On a reading lamp the arm swings about a level axis at the pole, and this is the fixed half of that pivot. From its friction face, positive toward the arm: the 16 mm pole crosses up to 12 mm behind; a 30 x 24 x 1 mm friction washer lies on the face; the arm's 30 mm housing fills 1 to 31 mm, bored 24 mm up to 9 mm and 17 mm beyond; its 6 mm stop pin, at 5.5 mm, reaches in to 9 mm from the axis; and an M13 x 1 plug with a 7 mm stud seats at 30 mm. A sleeved cord, 6.4 mm thick, comes from inside the pole through a 10 mm bushing with an 11.6 mm rim, and must reach the arm's bore, centred at 17 mm, without being wound up. The arm swings from 45 degrees below level to 60 above under a 590 N clamp; 4,000 a year, brass-coloured.

The cord is only twisted if it lies on the pivot's axis, so the axle is hollow. I turn the piece from S355, which brazes well to the pole. Friction face and axle are cut in one chucking, so they run true.

The body is 30 mm across, with its face 11 mm from the pole's axis, which leaves 2.95 mm of steel over the pole's hole. A 23.7 mm step, 8 mm long, centres the washer. The axle is 16.85 mm outside and 12 mm inside, which passes the bushing's rim, and ends in the M13 x 1 thread.

A milled window from 1.5 to 23 mm lets the cord out to the arm. Its two flanks stand at right angles, 4.5 mm past the axis; cut through the step as well, they stop the 6 mm pin after 105 degrees. The cord's 10 mm hole is drilled on into the pole after brazing.

The part in OpenSCAD (millimetres):

```openscad
/*
Pole housing. The arm turns on its hollow axle. The cord leaves that by a window, whose flanks are the stop pin's stops.

z runs along the pivot toward the arm, from 0 on the pole's axis; the friction face is at z = 11.
Seen from x, a level arm lies at 37.5 degrees about z, and the pole at 127.5.
*/

$fn = 96;
eps = 0.01;

EDGE = 0.3;  // edge break
BRAZE_GAP = 0.1;  // on the diameter, for silver braze; the tubes are EN 10305 precision tube, within 0.08 inside and out
POLE_D = 16;
HUB_D = 30;
HUB_HALF = 11;  // pole axis to each face of its housing
// centres the friction washer and meets the stop pin
STEP_D = 24;
STEP_L = 8;
STEP_PLAY = 0.3;
// hollow: the cord lies on the pivot's axis
AXLE_D = 17;
AXLE_PLAY = 0.15;
AXLE_BORE = 12;
AXLE_END = 41;
// M13 x 1
AXLE_THREAD = 13;
AXLE_TAP = 9;
WINDOW_START = 12.5;
WINDOW_END = 34;
WINDOW_CORNER = 3.5;
HUB_WAY = 10;
STOP_D = 6;
KNOB_EDGE = 0.8;
ARM_LOW = -45;
ARM_HIGH = 60;
STEP_R = (STEP_D - STEP_PLAY) / 2;
WINDOW_TURN = 45 - (ARM_LOW + ARM_HIGH) / 2;
WINDOW_PAST = STEP_R * sin((ARM_HIGH - ARM_LOW) / 2 - 45 + asin(STOP_D / 2 / STEP_R));

step = HUB_HALF + STEP_L;
axle = AXLE_D - AXLE_PLAY;

module housing() {
    rotate_extrude()
        polygon([
            [0, -HUB_HALF],
            [HUB_D / 2 - KNOB_EDGE, -HUB_HALF],
            [HUB_D / 2, -HUB_HALF + KNOB_EDGE],
            [HUB_D / 2, HUB_HALF - EDGE],
            [HUB_D / 2 - EDGE, HUB_HALF],
            [STEP_R, HUB_HALF],
            [STEP_R, step - EDGE],
            [STEP_R - EDGE, step],
            [axle / 2, step],
            [axle / 2, AXLE_END - EDGE],
            [axle / 2 - EDGE, AXLE_END],
            [0, AXLE_END]
        ]);
}

pole_angle = WINDOW_TURN + 90;

module pole() {
    rotate([0, 90, pole_angle])
        cylinder(d = POLE_D + BRAZE_GAP, h = 2 * HUB_D, center = true);
}

// the window
module window() {
    translate([-WINDOW_PAST, HUB_D - WINDOW_PAST, WINDOW_START])
        rotate([90, 0, 0])
            linear_extrude(height = HUB_D)
                offset(r = WINDOW_CORNER)
                    offset(delta = -WINDOW_CORNER)
                        square([HUB_D, WINDOW_END - WINDOW_START]);
}

module bore() {
    cylinder(d = HUB_WAY, h = AXLE_END + eps);
    translate([0, 0, HUB_HALF])
        cylinder(d = AXLE_BORE, h = AXLE_END - HUB_HALF + eps);
    translate([0, 0, AXLE_END - AXLE_TAP])
        cylinder(d = AXLE_THREAD, h = AXLE_TAP + eps);
}

difference() {
    housing();
    pole();
    bore();
    window();
}
```
